Please design the sliding sleeve of a conveyor stand's telescopic column, for the side away from the motor. Heights count from the top of the stand's base, with the sleeve at its lowest; it rises 250 mm.

- **Post inside:** 75 x 25 mm. Its weld needs the lowest 5 mm.
- **Clamp screw:** M8, 42 mm up, in the middle of the narrow side toward the conveyor's drive end. Its point stands in a hole of the post and must stay pressed there. It is tightened to 2 N m.
- **Stop screw:** M6, opposite, at the same height.
- **Tilting head:** a plug of 75.6 x 25 mm, 40 mm long, enters from above. Its 80 x 30 mm shoulder lies 430 mm up. Two 6 mm pins, 40 mm apart, cross it 16 mm below the shoulder.
- **Brace lug:** 25 mm high, centred 360 mm up, on the wide side facing the other column.

One column may carry 1,100 N. Fitters handle it on site, in warm, dusty air. Yearly need: 80.

An 80 x 30 x 2 tube in S235 leaves 76 x 26 mm inside, so the post has 0.5 mm of play all round. It is sawn 425 mm long, which keeps its foot 5 mm above the base, clear of the post's weld. The head's shoulder rests on the sawn top. The load is no problem: 1,100 N on the 360 mm² left beside slit and screw holes is 3.1 MPa, and the clamp screw's offset of 36 mm adds about 6 MPa.

A 10 mm slit runs up the inner face from the foot. When the clamp screw pushes on the post, the tube opens there and springs back, which keeps the screw pressed. The slit ends 320 mm up the tube, 22 mm below the brace lug, so the lug is welded to a whole wall.

A 2 mm wall holds fewer than two turns of an M8 thread. Holes of 10.5 and 8 mm therefore locate weld nuts for the clamp and stop screws. Outer edges are broken 0.4 mm for the fitters' hands. The tube is powder coated after welding, with the bore masked to keep its play.

The part in build123d (millimetres):

```python
"""Far column; z = 0 is its sawn foot, 5 above the top of the stand's base."""

from build123d import *

TUBE_W, TUBE_H, TUBE_WALL, TUBE_R = 30, 50, 2, 3
WELD_NUT_HOLE = 10.5
COLUMN_W = 80
COLUMN_L = 425
FOOT_H = 36
BASE_TOP = FOOT_H + TUBE_H
COLUMN_FOOT = BASE_TOP + 5  # room for the post's weld
CLAMP_Z = BASE_TOP + 42
SLIT_W = 10  # in the column's inner face, open at its foot
SLIT_L = 320  # its upper end
STOP_NUT_HOLE = 8
HEAD_PIN_D, HEAD_PIN_DROP, HEAD_PIN_PITCH = 6, 16, 40  # grooved pins ISO 8740, flush with both faces of the column
EDGE_BREAK = 0.4  # on cut edges that a hand meets
CUT = Mode.SUBTRACT
X, Y, Z = Vector(1, 0, 0), Vector(0, 1, 0), Vector(0, 0, 1)


def facing(point, way, across=None):
    """A plane at the point, with its z along the way."""
    return Plane(origin=point, z_dir=way, x_dir=across or (Y if abs(Vector(way).X) > 0.5 else X))


def tube_section(width, height, wall, radius, plane=Plane.XY):
    with BuildSketch(plane) as sketch:
        RectangleRounded(width, height, radius)
        RectangleRounded(width - 2 * wall, height - 2 * wall, radius - wall, mode=CUT)
    return sketch.sketch


def make_column():
    """The slit in its inner face runs out at the foot; the tube springs there, and keeps the clamp screw pressed on the post."""
    with BuildPart() as part:
        extrude(tube_section(TUBE_W, COLUMN_W, TUBE_WALL, TUBE_R), COLUMN_L)
        with BuildSketch(facing((TUBE_W / 2, 0, 0), X, Z)):
            SlotOverall(2 * SLIT_L, SLIT_W)
        extrude(amount=-TUBE_WALL, mode=CUT)
        skin = [f for f in part.faces() if abs(f.center().X) > TUBE_W / 2 - TUBE_WALL / 2 or abs(f.center().Y) > COLUMN_W / 2 - TUBE_WALL / 2]
        chamfer([e for f in skin for e in f.edges() if sum(e in g.edges() for g in skin) == 1], EDGE_BREAK)
        with Locations(facing((0, -COLUMN_W / 2, CLAMP_Z - COLUMN_FOOT), -Y)):
            Hole(WELD_NUT_HOLE / 2, TUBE_WALL)
        with Locations(facing((0, COLUMN_W / 2, CLAMP_Z - COLUMN_FOOT), Y)):
            Hole(STOP_NUT_HOLE / 2, TUBE_WALL)
        with Locations(facing((-TUBE_W / 2, 0, COLUMN_L - HEAD_PIN_DROP), -X)), GridLocations(HEAD_PIN_PITCH, 0, 2, 1):
            Hole(HEAD_PIN_D / 2)
    return part.part


with BuildPart() as part:
    mirror(make_column(), Plane.YZ)

result = part.part
```
